In a small air cylinder this piece stops the piston at full extension and passes the blow to the rod's ball bushing. Heights run from the bushing's end face.

- The bushing may be loaded only on its steel rim, from 10.4 to 11.4 mm diameter. Its resin cage lies inside that, set back by 0.2 mm.
- The housing's 12 mm seat ends at 2.5 mm; a 10 mm bore follows.
- A soft ring on the piston, 9 mm outside and closing round the rod, must be met at 5.5 mm, with up to 250 N each stroke.
- A 6 mm rod slides through without touching.
- An O-ring of 10 × 1 mm sits in the seat. It needs a 10.4 mm land, 1.3 mm wide.
- Air enters through a 2.5 mm hole in the bore wall, centred at 4.25 mm, and must reach the rod while the soft ring is pressed on.
- 8,000 a year.

The stepped, notched shape would be slow to cut 8,000 times a year, so it is moulded. Acetal is stiff, and slides harmlessly if the rod ever touches.

A flange of 11.8 mm diameter and 0.9 mm thickness reaches the steel rim. Its shear is 250/(π × 10.4 × 0.9) = 8.5 MPa. The O-ring's land follows up to 2.2 mm, 0.3 mm short of the seat's shoulder, so the load goes to the bushing.

The nose is 8.6 mm across and leaves an air gap of 0.7 mm in the bore. Four notches, 1.6 mm wide and 2.5 mm deep, let the air through to the rod when the end is covered.

The mould parts at the flange's rim. The bore, 6.3 mm at its narrowest, has 1° of draft both ways from there. A flat 0.5 mm deep on the flange takes the gate, so its stub cannot scrape the seat.

The model, in build123d:

```python
"""Bearing spacer."""

import math
from build123d import *

DRAFT_ANGLE = 1
DRAFT = math.tan(math.radians(DRAFT_ANGLE))
GLAND_D, GLAND_W = 10.4, 1.3  # squeezes the cord by a fifth
SPACER_D, SPACER_BORE, SPACER_BODY_L, SPACER_R = 11.8, 6.3, 2.2, 0.4
NOSE_D, NOSE_L, NOTCH_W, NOTCH_DEPTH = 8.6, 3.3, 1.6, 2.5  # lets the air pass
SPACER_L = SPACER_BODY_L + NOSE_L
SPACER_FLANGE_L = SPACER_BODY_L - GLAND_W  # the flange bears on the bushing's rim, and carries the O-ring into the seat ahead of it
SPACER_PARTING = SPACER_FLANGE_L  # the bore has its draft both ways from here
SPACER_GATE_X = SPACER_D / 2 - 0.5  # a flat on the flange keeps the gate's vestige off the seat


def half_section(points):
    """Sketch of a round piece from (diameter, z) points."""
    with BuildSketch(Plane.XZ) as sketch:
        with BuildLine():
            Polyline([(d / 2, z) for d, z in points], close=True)
        make_face()
    return sketch.sketch


with BuildPart() as spacer:
    revolve(half_section([
        (SPACER_BORE + 2 * DRAFT * SPACER_PARTING, 0), (SPACER_D, 0), (SPACER_D, SPACER_FLANGE_L),
        (GLAND_D, SPACER_FLANGE_L), (GLAND_D, SPACER_BODY_L), (NOSE_D, SPACER_BODY_L),
        (NOSE_D - 2 * DRAFT * NOSE_L, SPACER_L), (SPACER_BORE + 2 * DRAFT * (SPACER_L - SPACER_PARTING), SPACER_L),
        (SPACER_BORE, SPACER_PARTING)]), Axis.Z)
    circles = spacer.edges().filter_by(GeomType.CIRCLE)
    fillet([edge for edge in circles if round(2 * edge.radius, 2) in (GLAND_D, NOSE_D)], SPACER_R)
    for plane in (Plane.XZ, Plane.YZ):
        with BuildSketch(plane) as notch:
            with Locations((0, SPACER_L)):
                Trapezoid(NOTCH_W, NOTCH_DEPTH, 90 - DRAFT_ANGLE, rotation=180, align=(Align.CENTER, Align.MIN))
            fillet(notch.vertices().group_by(Axis.Y)[0], SPACER_R)
        extrude(amount=NOSE_D, both=True, mode=Mode.SUBTRACT)
    split(bisect_by=Plane.YZ.offset(SPACER_GATE_X), keep=Keep.BOTTOM)

result = spacer.part
```
